- Middle piece of a robot's upper arm: joins a lower and an upper casting, 150 mm apart, and lets the wiring through.
- Datum: centre of the lower joint face; x forward, y left, z up.
- Both faces are 100 (x) by 110 (y).
- Below: M6 threads at (±32, ±46). That casting is already built into the robot, so these screws go in from outside.
- Above: M6 threads at (±28, ±20). This joint is made first, on the bench.
- Each face meets 4 mm pins at (40, 36) and (−40, −36).
- Cable openings: x ±24, y −38 to 12 below; x ±20.5, y −46 to 14 above. The bundle is about 16 mm thick and has plugs on it.
- Bending moment up to 157 N m about y.
- As light as is sensible; 800 a year.

Bending wants a tube, and the wiring wants it hollow, so this is a sand-cast A356 tube with an 88 mm bore. It narrows to 97 mm outside at mid height, a 4.5 mm wall. Its section modulus there is 28,900 mm³, so 157 N m gives only 5.4 MPa; a thinner wall would be hard to cast, not too weak.

The ends flare to the 100 × 110 faces. The lower screws sit outside the bore on 10 mm flanges, under flutes cast into the flare that let screw and key in from the side. The upper end is closed by a plate with the cable opening, and its screws go in through the open foot on the bench. The worst-loaded screw sees about 930 N, far below an M6's preload.

At each face one pin hole fits closely and the other is 4.1 mm, so that the pins locate without fighting each other.

CAD program (build123d, mm):

```python
"""Arm 2 waist."""

import math
from functools import cache, partial
from typing import NamedTuple
from build123d import *

STOCK = 2
LEAD_IN = 0.4
PITCH = {2.5: 0.45, 3: 0.5, 4: 0.7, 5: 0.8, 6: 1, 8: 1.25}
CLEAR = {2.5: 2.9, 3: 3.4, 4: 4.5, 5: 5.5, 6: 6.6, 8: 9}


def polar(radius, angle, centre=(0, 0)):
    return centre[0] + radius * math.cos(math.radians(angle)), centre[1] + radius * math.sin(math.radians(angle))


def both(half):
    """Spots or corners, and their mirror images across the first axis."""
    return [*half, *((a, -b, *rest) for a, b, *rest in half[::-1] if b)]


def either(half):
    """Spots or corners, and their mirror images across the second axis."""
    return [*half, *((-a, b, *rest) for a, b, *rest in half[::-1] if a)]


def rounded(corners):
    """An outline from corners (a, b, radius), anticlockwise. An outline lists the circles that it wraps; a hollow one has a negative radius."""
    circles = []
    for before, (a, b, r), after in zip(corners[-1:] + corners[:-1], corners, corners[1:] + corners[:1]):
        come, go = math.atan2(b - before[1], a - before[0]), math.atan2(after[1] - b, after[0] - a)
        turn = (go - come + math.pi) % (2 * math.pi) - math.pi
        r = math.copysign(r, turn)
        circle = (*polar(r / math.cos(turn / 2), math.degrees(come + turn / 2) + 90, (a, b)), r)
        if all(math.dist(circle, other) > 1e-6 for other in circles):
            circles.append(circle)
    return circles


def oblong(a0, a1, b0, b1, r=0):
    return rounded([(a0, b0, r), (a1, b0, r), (a1, b1, r), (a0, b1, r)])


def wire(outline, inset=0):
    """The lines and arcs of an outline."""
    if len(outline) == 1:
        return Wire.make_circle(outline[0][2] - inset, Plane((*outline[0][:2], 0)))
    pairs = list(zip(outline, outline[1:] + outline[:1]))
    normals = [math.degrees(math.atan2(q[1] - p[1], q[0] - p[0]) - math.acos((p[2] - q[2]) / math.dist(p[:2], q[:2]))) for p, q in pairs]
    edges = []
    for (p, q), start, end in zip(pairs, normals[-1:] + normals[:-1], normals):
        r = p[2] - inset
        sweep = (end - start) % 360 if p[2] > 0 else -((start - end) % 360)
        if r:
            edges.append(Edge.make_three_point_arc(*(polar(r, start + sweep * f, p) for f in (0, 0.5, 1))))
        edges.append(Edge.make_line(polar(r, end, p), polar(q[2] - inset, end, q)))
    return Wire(edges)


class Side(NamedTuple):
    """A face of a piece. Spots on it are the piece's other two coordinates."""
    plane: Plane
    sign: int

    @property
    def way(self):
        return self.plane.z_dir * self.sign

    def lifted(self, height):
        return Side(self.plane.offset(height * self.sign), self.sign)

    def at(self, spot):
        return self.plane.from_local_coords((*spot[:2], 0))

    def frame(self, spot=(0, 0), heading=0):
        return Location(Plane(self.at(spot), self.at(polar(1, heading)) - self.plane.origin, self.way))


def side(way, level):
    plane = {"X": Plane.YZ.offset(level), "Y": Plane.XZ.offset(-level), "Z": Plane.XY.offset(level)}[way[1]]
    return Side(plane, 1 if way in ("+X", "-Y", "+Z") else -1)


def prism(axis, outline, *levels):
    """A solid along an axis through levels; (level, inset) draws the outline in, for draft or a bevel."""
    levels = [v if isinstance(v, tuple) else (v, 0) for v in levels]
    wires = [side("+" + axis, level).plane * wire(outline, inset) for level, inset in levels]
    if len(levels) == 2 and levels[0][1] == levels[1][1]:
        return Solid.extrude(Face(wires[0]), side("+" + axis, 0).way * (levels[1][0] - levels[0][0]))
    return Solid.make_loft(wires, ruled=True)


def revolved(profile, frame=Location()):
    """A solid of revolution from (radius, height) corners."""
    return frame * Solid.revolve(Face(Wire.make_polygon([(r, 0, z) for r, z in profile])), 360, Axis.Z)


class Cut(NamedTuple):
    """Holes run down from their side by depth. Spot faces, bores, seats, spigots, pockets and faces have their floor on it and clear depth above."""
    kind: str
    name: str
    side: Side
    spots: list  # of a pocket or face: its outline
    size: float  # diameter or thread; of a spigot: its own and the cleared diameter; of a pocket or face: the cutter
    depth: float


drill, tap, ream, spot_face, bore, seat, spigot, pocket, face = (partial(Cut, kind) for kind in ("drill", "tap", "ream", "spot", "bore", "seat", "spigot", "pocket", "face"))
POINT = math.tan(math.radians(20))  # of a 140 degree drill


def pilot(cut):
    """Diameter and full depth of the drill that makes or starts a hole."""
    if cut.kind == "tap":
        return round(cut.size - PITCH[cut.size], 2), cut.depth + 2 * PITCH[cut.size]
    return (cut.size - 0.2, cut.depth + 1) if cut.kind == "ream" else (cut.size, cut.depth)


def removed(cut):
    if cut.kind in ("pocket", "face"):
        return [Solid.extrude(Face(cut.side.plane * wire(cut.spots)), cut.side.way * cut.depth)]
    if cut.kind == "spigot":
        inner, outer = (d / 2 for d in cut.size)
        profile = [(inner, 0), (outer, 0), (outer, cut.depth), (inner, cut.depth)]
    elif cut.kind in ("spot", "bore", "seat"):
        r = cut.size / 2
        mouth = [(r, cut.depth - LEAD_IN), (r + LEAD_IN, cut.depth)] if cut.kind == "seat" else [(r, cut.depth)]
        profile = [(0, 0), (r, 0), *mouth, (0, cut.depth)]
    else:
        r, (d, deep) = cut.size / 2, pilot(cut)
        below = [] if cut.kind == "drill" else [(d / 2, -cut.depth), (d / 2, -deep)]
        profile = [(0, 0), (r, 0), (r, -cut.depth), *below, (0, -deep - POINT * d / 2)]
    return [revolved(profile, cut.side.frame(spot)) for spot in cut.spots]


def machine(cuts):
    """Takes the features out of the part that is being built."""
    for cut in cuts:
        add(removed(cut), mode=Mode.SUBTRACT)


ARM2_HALF = 55
ARM2_FRONT = 50
WAIST = 150
WAIST_FLARE = [(0, 73), (14, 63), (29, 56), (55, 50), (WAIST / 2, 48.5)]  # height, radius; the upper half is its mirror image
WAIST_BORE = 88
WAIST_SCREWS, WAIST_SCREW_SEAT = both([(32, 46), (-32, 46)]), 10
FORK_SCREWS, FORK_SCREW_SEAT = both([(28, 20), (-28, 20)]), WAIST - 10
WAIST_PINS = [(40, 36), (-40, -36)]
ARM2_CABLE_WAY = oblong(-20.5, 20.5, -46, 14, 8)


def flared(rows, frame=Location()):
    """A solid of revolution under a spline through rows (height, radius)."""
    points = [(r, 0, z) for z, r in rows]
    corners = [points[-1], (0, 0, rows[-1][0]), (0, 0, rows[0][0]), points[0]]
    return frame * Solid.revolve(Face(Wire([Edge.make_spline(points), *(Edge.make_line(p, q) for p, q in zip(corners, corners[1:]))])), 360, Axis.Z)


@cache
def waist_skin():
    lower = [(-STOCK, WAIST_FLARE[0][1] + 0.3), *WAIST_FLARE[1:]]
    with BuildPart() as skin:
        add(flared(lower + [(WAIST - z, r) for z, r in lower[-2::-1]], Rot(0, 0, 90)))
        add(prism("Z", rounded(either([(0, -ARM2_HALF - 0.5, 0), (ARM2_FRONT, 0.5 - ARM2_HALF, 0), (ARM2_FRONT, ARM2_HALF - 0.5, 0), (0, ARM2_HALF + 0.5, 0)])), -5, WAIST + 5), mode=Mode.INTERSECT)
    return skin.part


@cache
def waist_room():
    r = WAIST_BORE / 2
    with BuildPart() as room:
        add(revolved([(0, -5), (r, -5), (r, FORK_SCREW_SEAT - 5), (r - 3, FORK_SCREW_SEAT - 1.5), (0, FORK_SCREW_SEAT - 1.5)]))
        add(prism("Z", ARM2_CABLE_WAY, 118, WAIST + 5))
    return room.part


WAIST_CUTS = [
    face("foot", side("-Z", 0), oblong(-53, 53, -58, 58), 63, STOCK),
    drill("hub screws", side("-Z", 0), WAIST_SCREWS, CLEAR[6], WAIST_SCREW_SEAT + 1),
    ream("hub pin", side("-Z", 0), WAIST_PINS[:1], 4.02, 6),
    drill("hub clocking pin", side("-Z", 0), WAIST_PINS[1:], 4.1, 6),
    spot_face("fork screw seats", side("-Z", FORK_SCREW_SEAT), FORK_SCREWS, 14, 4),
    face("head", side("+Z", WAIST), oblong(-53, 53, -58, 58), 63, STOCK),
    drill("fork screws", side("+Z", WAIST), FORK_SCREWS, CLEAR[6], 11),
    ream("fork pin", side("+Z", WAIST), WAIST_PINS[:1], 4.02, 6),
    drill("fork clocking pin", side("+Z", WAIST), WAIST_PINS[1:], 4.1, 6),
    *(pocket("screw seat", side(way, y), oblong(x - 8.5, x + 8.5, WAIST_SCREW_SEAT, WAIST_SCREW_SEAT + 7, 3.2), 6, 16) for way, y in (("+Y", 40.5), ("-Y", -40.5)) for x in (32, -32))]


@cache
def waist_scallops():
    """Cast flutes that let the screws and their key in."""
    return [prism("Z", [(x, y, 6), (1.4 * x, 1.4 * y, 6)], WAIST_SCREW_SEAT + 1.5, WAIST / 2) for x, y in WAIST_SCREWS]


skin = waist_skin()
room = [waist_room(), *waist_scallops()]
cuts = WAIST_CUTS

with BuildPart() as piece:
    add(skin)
    if room:
        add(room, mode=Mode.SUBTRACT)
    machine(cuts)

result = piece.part
```
